- Where: the front end of a welding robot's tubular forearm, in a plain 80 mm bore.
- Job: hold four motor leads still and keep them apart from the torch cable, which must slide.
- Leads: 5 mm each, with plugs already fitted. The forearm rolls ±190° and twists them over the length behind this point, so they may not turn or creep here.
- Torch cable: 18 mm, with a 4 mm sensor lead beside it. Its end fitting is drawn through later and needs at least a 28 mm passage.
- Just ahead, a floor from 0 to 6 mm above the bore's axis splits the space. Leads go over it, the torch cable under it.
- Length available: 15 mm.
- 300 a year.

A rubber disc can hold itself, grip the leads and do no harm to a sliding cable. I cut it from 10 mm NBR, 82 mm across, so the 80 mm bore squeezes it by 1 mm all round and no screws are needed.

The torch cable gets a 34 mm hole centred 19 mm below the axis, which leaves 5 mm of rubber at the edge. The floor's underside lies level with the axis, and the hole's top lies 2 mm under it. A 36 mm hole centred 16 mm below the axis would reach 2 mm above the floor's underside: when the forearm rolls over, the cable would rest on the floor's edge and chafe there as it slides. The bore squeezes the hole by about 2 mm. That leaves the 32 mm that the 28 mm fitting and the 4 mm sensor lead need side by side.

The four leads sit in a row 19 mm above the axis, 9 mm apart. Their holes are 4.8 mm for 5 mm leads, so the rubber grips them. Each has a 1 mm slit to the rim, because the plugs would not pass the hole. Once pressed home, the bore narrows the slits but doesn't close them: they take up 4 mm in all, and the disc's width at the leads shrinks by about 2.3 mm. A 5 mm lead can't slip out through what is left. The slits are too fine for a blade die, so the disc is laser-cut.

The part in CadQuery (millimetres):

```python
"""Cable divider."""

import cadquery as cq

FOREARM_BORE = 80
DIVIDER_H, TORCH_WAY, TORCH_DROP, LEADS_RISE, LEAD_PITCH = 10, 34, 19, 19, 9  # the torch cable's way ends 2 under the floor ahead

DIVIDER_LANES = [LEAD_PITCH * (1.5 - k) for k in range(4)]


def divider():
    """It is pressed into the forearm's front end and grips the wrist motors' leads, which enter by slits. The torch cable slides in a way that its end fittings pass."""
    return (
        cq.Workplane("XY")
        .circle(FOREARM_BORE / 2 + 1)
        .extrude(DIVIDER_H)
        .faces(">Z")
        .workplane(origin=(0, 0, 0))
        .pushPoints([(u, (LEADS_RISE + FOREARM_BORE) / 2) for u in DIVIDER_LANES])
        .rect(1, FOREARM_BORE - LEADS_RISE)
        .cutThruAll()
        .pushPoints([(u, LEADS_RISE) for u in DIVIDER_LANES])
        .hole(4.8)
        .pushPoints([(0, -TORCH_DROP)])
        .hole(TORCH_WAY)
    )


result = divider()
```
